Moving parts on the cross rods of a wooden toy robot have to be kept a fixed distance from its body. One small piece should do this in every place; a robot uses six, so 120,000 a year.

- All rods are 2.5 mm in diameter where the piece sits. On its way there it passes a knurl, 2.6 mm across, near each end of the crankshaft.
- Crankshaft, each side: a gap of 4.25 mm between the plywood wall, with a 2.7 mm hole, and a turning plastic disc. The disc offers a face only 4.9 mm wide around the shaft.
- Guide rod, each side: a gap of 8.25 mm between the same wall and a swinging plywood leg with a 2.7 mm slot.
- About 0.25 mm of end play must remain in each gap.
- It must never grip the rod or clamp its neighbours.
- Light side loads only; children slip it on by hand.

The two gaps are 4.25 and 8.25 mm, so a piece 4 mm long fills the first alone and the second as a pair. Both keep 0.25 mm of end play.

The bore is 2.7 mm, loose on every rod and 0.1 mm wider than the crankshaft's knurls, with a 0.3 mm lead-in at the wide end. The outside is a cone from 5.6 to 4.4 mm. Its wide end goes against wood, where it spreads the rubbing and cannot enter the hole or slot. Its narrow end fits within the disc's 4.9 mm face. On the guide rod the two pieces meet tip to tip, so each leg and each wall has a wide face against it.

Injection moulding suits 120,000 small identical pieces, and the cone leaves the mould freely. LDPE slides quietly on wood and steel, and the loads are too small to matter to so soft a plastic.

The part in CadQuery (millimetres):

```python
"""Spacer. It slips over a rod's body, and can clamp nothing."""

import cadquery as cq

ROD_D = 2.5
RUN_HOLE = ROD_D + 0.2  # the spacer's bore, loose on a rod; the hole in the plywood wall is the same size
LEAD_IN = 0.3
COLLAR_D, COLLAR_TIP_D, COLLAR_L, COLLAR_EDGE = 5.6, 4.4, 4, 0.4


def orange_cone():
    """The wide face, on z = 0, bears on the work."""
    return (
        cq.Workplane("XZ")
        .polyline([(0, 0), (COLLAR_D / 2, 0), (COLLAR_TIP_D / 2, COLLAR_L), (0, COLLAR_L)])
        .close()
        .revolve(360, (0, 0), (0, 1))
        .faces(">Z")
        .edges()
        .fillet(COLLAR_EDGE)
    )


spacer = (
    orange_cone()
    .faces(">Z")
    .workplane(origin=(0, 0, COLLAR_L))
    .hole(RUN_HOLE)
    .faces("<Z")
    .edges(cq.selectors.RadiusNthSelector(0))
    .chamfer(LEAD_IN)
)

result = spacer
```
